A small gear motor has to hang under a conveyor and drive one roller above it by a ribbed belt. You are designing its mount.

The conveyor's side frame offers two 9 mm holes, 140 mm apart, 30 mm above its lower edge. Take their line as datum. The motor's axis belongs midway between them and 130 mm below, and must move 10 mm up and down in all to tension the belt. Seen from the front, a guide rail's block stands 30 mm out from the frame, from 87.5 to 137.5 mm right of the motor's axis; its underside is 24.5 mm above the datum. The motor has four M6 threads on a 70 mm square. A square tube, 90 x 90 and 60 mm deep, stands between motor and mount and houses the pulley. The shaft, 12 mm thick, ends level with the tube.

The motor weighs 3.3 kg. The belt pulls up with about 400 N, 35 mm behind the frame's outer face. We make 12 a year. A picker stands in front, so no sharp lower corners.

The mount lies flat on the outside of the frame and hangs below it. It is one plate, 210 x 242 mm, laser-cut from 5 mm S235.

Belt tension is set where the plate meets the frame. Two upright slots, 9 mm wide with 10 mm of travel, take M8 bolts. Motor, tube and pulley then move together, and the pulley stays in line with the roller.

The guide rail's block sets the plate's height. At the top of the travel, raised by 5 mm, the top edge stands 22 mm above the datum and clears the block by 2.5 mm; a plate 245 mm high would run 0.5 mm into it. Above the slots 7.5 mm of steel is left.

Four 6.6 mm holes on the 70 mm square take long M6 screws, which pass through the tube and clamp the motor. A 20 mm hole faces the end of the shaft. The tube can be welded to the back of the plate.

The belt pulls 35 mm behind the plate: 400 N x 35 = 14 N m. Across 210 x 5 mm at the frame's lower edge that is 16 MPa, so no folded edge is needed. The two lower corners are cut off by 20 mm for the picker's sake.

The model, in CadQuery:

```python
"""Motor plate, seen from the front with y up. The origin is the motor's axis, 130 below the datum, on the plate's back.
MOTOR_PLATE_Z, MOTOR_Z and the second figure of each bolt are heights above the floor."""

import cadquery as cq

CLEAR = {3: 3.4, 4: 4.5, 5: 5.5, 6: 6.6, 8: 9, 10: 11, 12: 13.5, 14: 16, 16: 17.5, 20: 22}  # ISO 273 clearance holes
MOTOR_PLATE = (210, 242, 5)  # raised by half the take-up, it clears the guide rail's block by 2.5
MOTOR_PLATE_Z = 440
MOTOR_Z = 535
MOTOR_PLATE_BOLTS = [(-70, 665), (70, 665)]
MOTOR_SCREWS = 70
BELT_TAKE_UP = 10  # the motor plate's slots

width, height, t = MOTOR_PLATE
low = MOTOR_PLATE_Z - MOTOR_Z

result = (
    cq.Workplane("XY", origin=(0, low, 0))
    .box(width, height, t, centered=(True, False, False))
    .edges("|Z and <Y")
    .chamfer(20)
    .faces(">Z")
    .workplane(origin=(0, 0, 0))
    .rect(MOTOR_SCREWS, MOTOR_SCREWS, forConstruction=True)
    .vertices()
    .hole(CLEAR[6])
    .pushPoints([(0, 0)])
    .hole(20)
    .pushPoints([(x, z - MOTOR_Z) for x, z in MOTOR_PLATE_BOLTS])
    .slot2D(BELT_TAKE_UP + CLEAR[8], CLEAR[8], 90)
    .cutThruAll()
)
```
